The sensor of a nitrogen flow controller is a thin tube with two heated windings. Two of these parts close round it, one from below and one from above. They must keep draughts off the windings and hold the tube at one temperature on both sides of them.

Datum: the tube's axis, midway between the windings, y along the tube, in mm.

- Tube: 0.7 across, straight from y -11 to 11.
- Windings: 1 across, 6 long, centred at y ±3.75.
- Insulation: a felt pad 2.5 thick on each side, touching the windings.
- Terminals: two blocks, 4 long in y and 2 high, centred on the axis's height at y ±3.75. They fill x -7.3 to -5.3, and their pins reach in to x -2.5.
- Mounting: M2 screws at x ±4.75, y 0, through spacers 4 across.
- A circuit board stands upright beside the housing, over its whole length. It fills x 7.3 to 8.9, from 2.4 below the axis upward, so the housing must end short of x 7.3.
- A board rail starts at x 8.9.

There is no gas contact and hardly any load. Ambient is 0 to 50 °C. At two per unit, that makes 6,000 a year.

Both ends of the heated length must sit at the same temperature, so the housing is aluminium, which spreads heat quickly. It is milled from 6061.

Each half is 22 long and covers the tube's whole straight run. The 17 long cavity leaves 2.5 of solid metal at each end. There the tube lies in a bed 1 wide and 0.5 deep, with 0.15 round it for heat-conducting epoxy.

The cavity is 5.5 wide and 2.9 deep. A 2.5 pad then reaches to 0.4 from the axis and presses 0.1 into the winding, so air can hardly circulate. The floor under it is 1.1 thick. Corners of 1.75 radius allow a cutter of up to 3.5.

Two windows in one side, 4.1 wide and 1.05 deep, each take half a terminal block with 0.05 to spare. The halves part on the tube's axis, and the windows lie evenly about the middle. One half turned over therefore fits the other, and a single part does for both.

The part in build123d (millimetres):

```python
"""Sensor housing. One half, its parting face on z = 0."""

from build123d import *

WINDING_PITCH = 7.5
HALF_W, HALF_L, HALF_H, HALF_PITCH, HALF_HOLE = 13.6, 22, 4, 9.5, 2.2
CAVITY_W, CAVITY_L, CAVITY_H, CAVITY_R = 5.5, 17, 2.9, 1.75
BED_W, WINDOW_W, WINDOW_H = 1, 4.1, 1.05  # the tube lies 0.15 clear in its bed, in heat-conducting epoxy


def grid(dx, dy, x=0, y=0):
    """The corners of a rectangle about (x, y); two points if one side is 0."""
    return list(dict.fromkeys((x + i * dx / 2, y + j * dy / 2) for i, j in ((-1, -1), (1, -1), (1, 1), (-1, 1))))


with BuildPart() as p:
    Box(HALF_W, HALF_L, HALF_H, align=(Align.CENTER, Align.CENTER, Align.MAX))
    with BuildSketch():
        RectangleRounded(CAVITY_W, CAVITY_L, CAVITY_R)
    extrude(amount=-CAVITY_H, mode=Mode.SUBTRACT)
    Box(BED_W, HALF_L, BED_W, mode=Mode.SUBTRACT)
    with Locations(grid(0, WINDING_PITCH, -HALF_W / 2)):  # windows for the terminals
        Box(HALF_W, WINDOW_W, 2 * WINDOW_H, mode=Mode.SUBTRACT)
    with Locations(grid(HALF_PITCH, 0)):
        Hole(HALF_HOLE / 2)

result = p.part
```
